The bar holds two rubber blades behind a floor scrubber and leads air and water from between them to a hose.

Datum: the hose's upright axis, at the floor.
- Rear blade: on a 693 mm radius centred 666 mm ahead, 44 mm high and 4 mm thick. It hangs on five 6 mm pins, 26 mm up, at 0, ±13.6 and ±28°; they stand out 4.5 mm. The blade's 1.5 mm steel band comes off outward, then down, and the blade after it.
- Front blade: on a 900 mm radius centred 929 mm ahead; five M5 screws, 31 mm up, at 0, ±10.5 and ±21°.
- On top, 50 mm up, M8 threads: carrier 12 mm ahead, ±136; caster brackets 33 mm ahead, ±244.
- Bumper rollers: M8, 105 mm ahead, ±386, seats 58 mm up.
- Hose: 38 mm spigot.
- A caught roller takes 500 N.
- Detergent water; 1,500 a year.

Two curved faces, a duct and a spigot in one stiff piece call for a casting. Gravity die casting in A356, painted, suits the volume; drafted walls and an open underside let it leave the mould.

The section is an inverted channel, 34 mm high, with 6 mm walls for the blades and a 10 mm roof that takes the M8 threads. The hollow below the roof leads to the spigot.

The roof also carries a caught roller. From roller to carrier is 250 mm, so 500 N gives 125 N m; the roof alone, 53 mm wide there, sees 125,000 / 4,680 = 27 MPa.

A rim covers the rear blade and band from above. Lugs at the ends hold them in, with 4 mm of room. That frees the band from the pins' tips; with the band gone the blade has 5.5 mm, and lifts off the pins too. Threads and pin holes are drilled in a jig.

The model, in CadQuery:

```python
"""Squeegee bar. The origin lies on the floor, 421 ahead of the hose's axis; +x is the rear."""

import math
import cadquery as cq

SIDES = (-1, 1)

BAR_FOOT, BAR_TOP, BAR_ROOF, BAR_WALL, BAR_DRAFT = 16, 50, 10, 6, 0.6
REAR_ARC, FRONT_ARC = (-245, 693), (-508, 900)  # centre x and radius of the two blade faces
BAR_END = 36
LUG_START = 30
BLADE_TOP = 44
BLADE_T = 4
BLADE_SQUEEZE = 0.3
BAND_T = 1.5
BLADE_R = REAR_ARC[1] - BLADE_SQUEEZE
BAND_R = BLADE_R + BLADE_T
BAR_RIM, LUG_ROOM = 5, 4  # the rim over blade and bands; the room under an end lug, in which the band lifts off the pins; the blade then has BAND_T more
BLADE_PINS = (-28, -13.6, 0, 13.6, 28)
PIN_Z = 26
PIN_HOLE = 5.96
FRONT_SCREWS, FRONT_SCREW_Z = (-21, -10.5, 0, 10.5, 21), 31
SPIGOT_X, SPIGOT_D, SPIGOT_TOP = 421, 38, 92
CLAMP_KNOB = (409, 136)
BRACKET_KNOB = (388, 244)
ROLLER_AT = (316, 386, 58)
SPARE_BOSS = (353, 310)
BRACKET_PEGS, BEAD_SPANS = [(387, 21.3), (404, -21.3)], [(-28.5, -22.8), (-18.5, 18.5), (22.8, 28.5)]  # x, and y from the bracket's middle; angles of the rim's bead


def outline(points):
    """A closed sketch through corners (a, b) or, rounded, (a, b, radius)."""
    sketch = cq.Sketch().polygon([p[:2] for p in points + points[:1]])
    for a, b, *radius in points:
        if radius:
            sketch = sketch.reset().vertices(cq.selectors.NearestToPointSelector((a, b, 0))).fillet(radius[0])
    return sketch.reset()


def turned(points, x, y):
    """Revolves an outline drawn in (radius, z) about an upright axis."""
    return cq.Workplane("XZ").placeSketch(outline(points)).revolve(360, (0, 0, 0), (0, 1, 0)).translate((x, y, 0))


def curved(points, centre_x, start, end):
    """Carries an outline drawn in (radius, z) from one angle to another about an upright axis."""
    return (
        cq.Workplane("XZ")
        .placeSketch(outline(points))
        .revolve(end - start, (0, 0, 0), (0, 1, 0))
        .rotate((0, 0, 0), (0, 0, 1), start)
        .translate((centre_x, 0, 0))
    )


def tapered(points, z0, z1, inset):
    """A drafted body: an outline at z0 that has moved in by inset at z1."""
    draft = math.degrees(math.atan(inset / (z1 - z0)))
    return cq.Workplane("XY", origin=(0, 0, z0)).placeSketch(outline(points)).extrude(z1 - z0, taper=draft)


def drilled(body, spot, z, d, depth):
    """Bores a hole downwards from z on either side."""
    points = [(spot[0], side * spot[1]) for side in SIDES]
    return body.cut(cq.Workplane("XY", origin=(0, 0, z)).pushPoints(points).circle(d / 2).extrude(-depth))


def drilled_arc(body, arc, angles, z, d, depth):
    """Bores holes out of an arc's face, or into it where depth is negative."""
    drill = cq.Workplane("YZ", origin=(arc[1], 0, z)).circle(d / 2).extrude(depth)
    for angle in angles:
        body = body.cut(drill.rotate((0, 0, 0), (0, 0, 1), angle).translate((arc[0], 0, 0)))
    return body


def bar_hollows():
    """The suction channel, the spigot's bore, and the rebate for blade and bands under the rim and the end lugs."""
    (rear_x, rear), (front_x, front) = REAR_ARC, FRONT_ARC
    low, roof = BAR_FOOT - 2, BAR_TOP - BAR_ROOF
    outer, top = BAND_R + BAND_T + LUG_ROOM, BLADE_TOP + 0.5
    channel = curved([(600, low), (rear - BAR_WALL, low), (rear - BAR_WALL - 0.9, roof, 3), (600, roof)], rear_x, -34, 34)
    channel = channel.intersect(
        curved([(front + BAR_WALL, low), (1000, low), (1000, roof), (front + BAR_WALL + 0.9, roof, 3)], front_x, -26, 26)
    )
    channel = channel.intersect(
        cq.Workplane("YZ").polyline([(-336, low), (336, low), (332, roof + 1), (-332, roof + 1)]).close().extrude(600)
    )
    spigot_bore = turned([(0, roof - 1), (15.5, roof - 1), (14.5, SPIGOT_TOP + 1), (0, SPIGOT_TOP + 1)], SPIGOT_X, 0)
    rebate = curved(
        [(rear - BAR_DRAFT, low), (outer + BAR_DRAFT, low), (outer, top), (rear, top)], rear_x, -BAR_END - 1, BAR_END + 1
    )
    return channel.union(spigot_bore).union(rebate)


def bar_casting():
    (rear_x, rear), (front_x, front) = REAR_ARC, FRONT_ARC
    low, lean = BAR_FOOT - 2, BAR_DRAFT / (BAR_TOP - BAR_FOOT)
    bar = curved(
        [(600, BAR_FOOT), (rear + BAR_RIM + BAR_DRAFT, BAR_FOOT), (rear + BAR_RIM, BAR_TOP, 1.5), (600, BAR_TOP)],
        rear_x, -LUG_START - 3, LUG_START + 3,
    )

    # end lugs, by angle, radius and rounding of their corners
    corners = [(LUG_START - 1.5, rear - 14), (LUG_START + 0.5, rear + 15, 20), (BAR_END, rear + 28, 14), (BAR_END, rear - 40), (LUG_START - 1.5, rear - 40)]
    plan = [
        (rear_x + radius * math.cos(math.radians(angle)), radius * math.sin(math.radians(angle)), *r)
        for angle, radius, *r in corners
    ]
    lug = tapered(plan, BAR_FOOT, BAR_TOP, BAR_DRAFT)
    bar = bar.union(lug).union(lug.mirror("XZ"))

    # front face
    bar = bar.cut(
        curved([(800, low), (front - 2 * lean, low), (front + BAR_DRAFT + 2 * lean, BAR_TOP + 2), (800, BAR_TOP + 2)], front_x, -30, 30)
    )

    # spigot
    bar = bar.union(
        turned(
            [(0, BAR_TOP - 1), (25, BAR_TOP - 1), (25, BAR_TOP), (22, 57.5), (SPIGOT_D / 2, 57.5), (SPIGOT_D / 2 - 0.6, SPIGOT_TOP, 1.5), (0, SPIGOT_TOP)],
            SPIGOT_X, 0,
        )
    )

    # bosses, bracket ribs and pegs
    for side in SIDES:
        bar = bar.union(
            turned([(0, BAR_TOP - 1), (8.5, BAR_TOP - 1), (8, ROLLER_AT[2] - 0.2), (0, ROLLER_AT[2] - 0.2)], ROLLER_AT[0], side * ROLLER_AT[1])
        )
        bar = bar.union(
            turned([(0, BAR_TOP - 1), (8.5, BAR_TOP - 1), (7.5, BAR_TOP + 4, 1), (0, BAR_TOP + 4)], SPARE_BOSS[0], side * SPARE_BOSS[1])
        )
        y0, y1 = side * BRACKET_KNOB[1] - 16, side * BRACKET_KNOB[1] + 16
        bar = bar.union(
            tapered([(365.5, y0, 1.5), (370.3, y0, 1.5), (370.3, y1, 1.5), (365.5, y1, 1.5)], BAR_TOP - 1, BAR_TOP + 6, 0.3)
        )
        for x, y in BRACKET_PEGS:
            bar = bar.union(
                turned([(0, BAR_TOP - 1), (3, BAR_TOP - 1), (2.7, BAR_TOP + 4, 1.5), (0, BAR_TOP + 4)], x, side * (BRACKET_KNOB[1] + y))
            )

    # the rim's bead
    for span in BEAD_SPANS:
        bar = bar.union(
            curved([(rear + 1.3, BAR_TOP - 1), (rear + 4.3, BAR_TOP - 1), (rear + 4, BAR_TOP + 1, 1), (rear + 1.6, BAR_TOP + 1, 1)], rear_x, *span)
        )
    return bar.cut(bar_hollows())


def bar_bores(bar):
    """Tapped for the knobs, studs and front band; the last five are reamed for the blade's pins."""
    bar = drilled(bar, CLAMP_KNOB, BAR_TOP, 8, BAR_ROOF + 1)
    bar = drilled(bar, BRACKET_KNOB, BAR_TOP, 8, BAR_ROOF + 1)
    bar = drilled(bar, ROLLER_AT, ROLLER_AT[2], 8, 44)
    bar = drilled(bar, SPARE_BOSS, BAR_TOP + 4, 5, 8)
    bar = drilled_arc(bar, FRONT_ARC, FRONT_SCREWS, FRONT_SCREW_Z, 5, BAR_WALL + 3)
    return drilled_arc(bar, REAR_ARC, BLADE_PINS, PIN_Z, PIN_HOLE, -(BAR_WALL + 2))


part = bar_bores(bar_casting())
for side in SIDES:
    top = BAR_TOP + 4
    part = part.cut(
        turned([(0, top - 11.4), (2.1, top - 10.1), (2.1, top), (0, top)], SPARE_BOSS[0], side * SPARE_BOSS[1])
    )

result = part
```
